A hand-sensing toy sends out infrared light and listens for the echo with a single receiver. Light that leaks sideways from an emitter blinds it. This part shades the emitter, and one design must serve three places: 600,000 a year.

The emitter is a 3 mm round lamp with a 3.8 mm flange. Datum is the face that the part stands on, along the lamp's axis.
- Two places at the rim: the face is a lip, and the lamp's tip reaches +3.2 mm. A round seat, 5.35 mm wide, surrounds the lamp up to +2.3 mm. Nothing may pass +8.5 mm, where knocks arrive.
- One place in the belly, pointing down: the face is the lamp's flange, and the tip reaches +4.2 mm. A floor with a 3.8 mm window lies at +8.8 mm.

It must not rattle or drop out in flight.

Both places allow a plain tube 8 mm long: 0.5 mm inside the rim, and 0.8 mm short of the belly floor. There the 3.8 mm window is too small for the 5.2 mm tube, so it can't fall out even if its bond fails.

The 3.15 mm bore and the 5.2 mm outside each leave 0.15 mm for glue, on the lamp and in the seat. The first 3 mm are straight for that joint; the rest has 0.7° of draft inside and out, so the moulded part leaves its tool. A small chamfer leads it into the seat, and the outer end is rounded.

At the rim, 4.8 mm of tube stand beyond the lamp's tip. From the middle of the tip, light leaves within about 19° of the axis.

Black ABS, injection moulded: the pigment must be carbon black, since some black dyes let infrared through.

The part in CadQuery (millimetres):

```python
"""Sensor hood."""

from math import radians, tan
import cadquery as cq

RIB_DRAFT = 0.7
LEAN = tan(radians(RIB_DRAFT))
GLUE_PLAY = 0.15  # on the diameter of a glued seat
LED_D = 3
HOOD_D, HOOD_L, HOOD_BORE = 5.2, 8, LED_D + GLUE_PLAY
HOOD_SEAT_L = 3  # the straight length that is glued on the lamp and in the rim's seat; the rest has draft

lean = (HOOD_L - HOOD_SEAT_L) * LEAN
hood = (
    cq.Workplane("XZ")
    .polyline([
        (HOOD_BORE / 2, 0),
        (HOOD_D / 2, 0),
        (HOOD_D / 2, HOOD_SEAT_L),
        (HOOD_D / 2 - lean, HOOD_L),
        (HOOD_BORE / 2 + lean, HOOD_L),
        (HOOD_BORE / 2, HOOD_SEAT_L),
    ])
    .close()
    .revolve(360, (0, 0, 0), (0, 1, 0))
    .faces(">Z").edges(cq.selectors.RadiusNthSelector(-1)).fillet(0.5)
    .faces("<Z").edges(cq.selectors.RadiusNthSelector(-1)).chamfer(0.25)
)

result = hood
```
